Upper sliding plate of a wafer table. Origin: wafer centre, top face.

- Runs along y on four rail blocks below, centred at (±154, ±46), each with M3 threads 20 apart in x and 15 in y.
- Carries a ring, 308 inside and 328 outside, with M4 screws on radius 159 at 30° and every 60° on, and 4 mm pins at 5° and 175°. The ring must be supported all round.
- Four air cylinders, 50.8 across, hang at (±137, ±153) and reach 9 mm below the top face.
- An ejector head, 20 across, comes up inside, as far as x = ±102.5 or y = ±101. It is down in the corners.
- A belt is clamped over x = 170 to 199, y = −36 to −16, and pulls 36 N. Its clamp has two M3 screws, at x = 180.1 and 186.1, y = −26.
- A stop lug hangs at (129, −5) on M4 screws 22 apart in y, with a 4 mm pin midway between them.
- A steel flag for the sensors, 120 long in y, 14 wide and 3 thick, hangs at (−128, 15) on M3 screws 106 apart in y.
- Elsewhere fixed parts pass at x = 172.
- Moving load with this plate: 10.6 kg. 20 a year.

Almost everything wants the middle or the corners of this plate, so it becomes a frame. I mill it from 12 mm 6061-T6 to 10 mm, roughed evenly, with the face for the rail blocks finished last, then anodise it.

The outline is 338 mm square. The cylinders reach below the top face, so the corners are cut away and clear them by 13 mm. The ring's outside still lies 2.8 mm inside the cuts.

The window is 236 × 296 mm and leaves the ejector 5.5 mm at the ends of its x path. Its 100 mm corner radius keeps every point within 151.3 mm of the centre, so the ring, starting at 154, has metal under it all round.

An ear, 20 mm wide, runs out to x = 199 for the belt; the rest ends at 169 and clears the fixed parts by 3 mm. Sixteen M3 screws hold the blocks. Their heads are sunk 5 mm, since four of them reach under the ring.

The part in build123d (millimetres):

```python
"""Carriage. Its underside lies at z = 0, so the brief's datum, the top face, is at z = 10."""

import math
from typing import NamedTuple
from build123d import *

lead_in = 0.4
tight, easy = -0.02, 0.02  # under- and oversize reamers: a pin is pressed into one piece and slips into the other
slot_play, slot_slack = 0.05, 2  # of two pins far apart, the second stands in a slot along x
corner_r = 7
block_holes = (15, 20)
x_rail_x = 154
x_block_y = 46
stop_pitch = 22
x_stop = (129, -5)
saddle_step_x = 233
carriage_t, carriage_half, carriage_flat = 10, 169, (60, 74)
carriage_window_x, carriage_window_y, carriage_window_r = (-118, 118), (-148, 148), 100
riser_d = 328
riser_wall = 10
pulley_l = 16
pulley_hub = 7.5
pulley_face = 7.2
clamp_l = 20
clamp_edge = 5
x_clamp_screws = (8, 14)
belt_mid = pulley_hub + pulley_face / 2  # from the pulley's hub end
pulley_gap = 34  # from an idler block's outer face
x_belt_x = saddle_step_x - pulley_gap - pulley_l + belt_mid
x_clamp_y = -26
flag_l = 34
home_flag_l = 120
flag_t = 3
x_flag = (-128, 15)
PITCH = {3: 0.5, 4: 0.7, 5: 0.8, 6: 1, 8: 1.25}
CLEAR = {3: 3.4, 4: 4.5, 5: 5.5, 8: 9}
COUNTERBORE = {3: 6, 4: 7.5, 8: 18}
SUNK_HEAD = {3: 6.72, 4: 8.96, 5: 11.2}
UP = (0, 0, 1)
DOWN = (0, 0, -1)
RIGHT = (1, 0, 0)
UNDER = (Align.CENTER, Align.CENTER, Align.MAX)


class Holes(NamedTuple):
    """Like holes that open toward `out`: plain, tapped, reamed, slotted, counterbored or countersunk."""
    kind: str
    d: float
    at: list
    out: tuple
    depth: float
    blind: bool = False
    sink: float = 0

    def seats(self, lift=0):
        """Where the screws bear, or the pins start."""
        return [Plane(p, z_dir=self.out).offset(lift - self.sink).location for p in self.at]


def grid(xs, ys, z):
    return [(x, y, z) for x in xs for y in ys]


def both(v, about=0):
    return about - v, about + v


def polar(r, angle, z, about=(0, 0)):
    return about[0] + r * math.cos(math.radians(angle)), about[1] + r * math.sin(math.radians(angle)), z


def at_z(points, z):
    return [(x, y, z) for x, y, _ in points]


def locate(d, at, out, depth, blind=False):
    """For a pair of pins: a reamed hole at the first place and a slot at the second."""
    return [Holes("reamed", d + easy, at[:1], out, depth, blind), Holes("slotted", d + slot_play, at[1:], out, depth, blind)]


def drill(*groups):
    """Cuts the holes into the part that is being built."""
    for h in groups:
        if h.kind == "slotted":
            with BuildSketch(*[Plane(p, RIGHT, h.out) for p in h.at]) as slots:
                SlotCenterToCenter(slot_slack, h.d)
            extrude(slots.sketch, -h.depth, mode=Mode.SUBTRACT)
            with BuildSketch(*[Plane(p, RIGHT, h.out) for p in h.at]) as mouths:
                SlotCenterToCenter(slot_slack, h.d + 2 * lead_in)
            extrude(mouths.sketch, -lead_in, taper=45, mode=Mode.SUBTRACT)
            continue
        with Locations(*[Plane(p, z_dir=h.out).location for p in h.at]):
            if h.kind == "counterbored":
                Cylinder(CLEAR[h.d] / 2, h.depth, align=UNDER, mode=Mode.SUBTRACT)
                Cylinder(COUNTERBORE[h.d] / 2, h.sink, align=UNDER, mode=Mode.SUBTRACT)
            elif h.kind == "countersunk":
                Cylinder(CLEAR[h.d] / 2, h.depth, align=UNDER, mode=Mode.SUBTRACT)
                Cone(1, SUNK_HEAD[h.d] / 2, SUNK_HEAD[h.d] / 2 - 1, align=UNDER, mode=Mode.SUBTRACT)
            else:
                Cylinder(h.d / 2, h.depth, align=UNDER, mode=Mode.SUBTRACT)
            if h.kind == "reamed":
                Cone(h.d / 2 - lead_in, h.d / 2 + lead_in, 2 * lead_in, align=UNDER, mode=Mode.SUBTRACT)
            if h.kind == "reamed" and h.blind:
                Cylinder(round(h.d) / 2 - 0.1, h.depth + 0.6, align=UNDER, mode=Mode.SUBTRACT)
            if h.kind == "tapped" and h.blind:
                Cylinder((h.d - PITCH[h.d]) / 2, h.depth + 2 * PITCH[h.d], align=UNDER, mode=Mode.SUBTRACT)


def window(xs, ys, r, z=0):
    with BuildSketch(Plane.XY.offset(z)) as sketch:
        with Locations((sum(xs) / 2, sum(ys) / 2)):
            RectangleRounded(xs[1] - xs[0], ys[1] - ys[0], r)
    return sketch.sketch


def outline(points, rounded=(), r=corner_r, plane=Plane.XY):
    """A polygon, with the corners of the given numbers rounded."""
    with BuildSketch(plane) as sketch:
        with BuildLine():
            Polyline(*points, close=True)
        make_face()
        if rounded:
            fillet([sketch.vertices().sort_by_distance((*points[k], 0))[0] for k in rounded], r)
    return sketch.sketch


flag_holes, home_flag_holes = (Holes("countersunk", 3, grid(both(length / 2 - 7), [0], 0), DOWN, flag_t) for length in (flag_l, home_flag_l))
riser_screw_at = [polar((riser_d - riser_wall) / 2, 30 + 60 * k, 0) for k in range(6)]
riser_dowel_at, table_dowel_at = ([polar((riser_d - riser_wall) / 2, a, 0) for a in (180 - off, off)] for off in (5, 0))
x_block_screws = Holes("counterbored", 3, [p for x in both(x_rail_x) for y in both(x_block_y) for p in grid(both(block_holes[1] / 2, x), both(block_holes[0] / 2, y), carriage_t)], UP, carriage_t, sink=5)
x_stop_dowel = Holes("reamed", 4 + tight, [(*x_stop, 0)], DOWN, 6, True)
carriage_holes = [
    x_block_screws, x_stop_dowel,
    Holes("tapped", 4, at_z(riser_screw_at, carriage_t) + grid([x_stop[0]], both(stop_pitch / 2, x_stop[1]), carriage_t), UP, carriage_t),
    *locate(4, at_z(riser_dowel_at, carriage_t), UP, 6, True),
    Holes("tapped", 3, grid([x_belt_x - x for x in x_clamp_screws], [x_clamp_y], carriage_t), UP, carriage_t),
    Holes("tapped", 3, [(x_flag[0], x_flag[1] + y, 0) for y, _, _ in home_flag_holes.at], DOWN, 6.5, True),
]

a, (b, c) = carriage_half, carriage_flat
ear_x, (ear0, ear1) = x_belt_x + clamp_edge, both(clamp_l / 2, x_clamp_y)
edge = [(-b, -a), (b, -a), (a, -c), (a, ear0), (ear_x, ear0), (ear_x, ear1), (a, ear1), (a, c), (b, a), (-b, a), (-a, c), (-a, -c)]
with BuildPart() as carriage:
    extrude(outline(edge, (3, 6)), carriage_t)
    extrude(window(carriage_window_x, carriage_window_y, carriage_window_r), carriage_t, mode=Mode.SUBTRACT)
    drill(*carriage_holes)

result = carriage.part
```
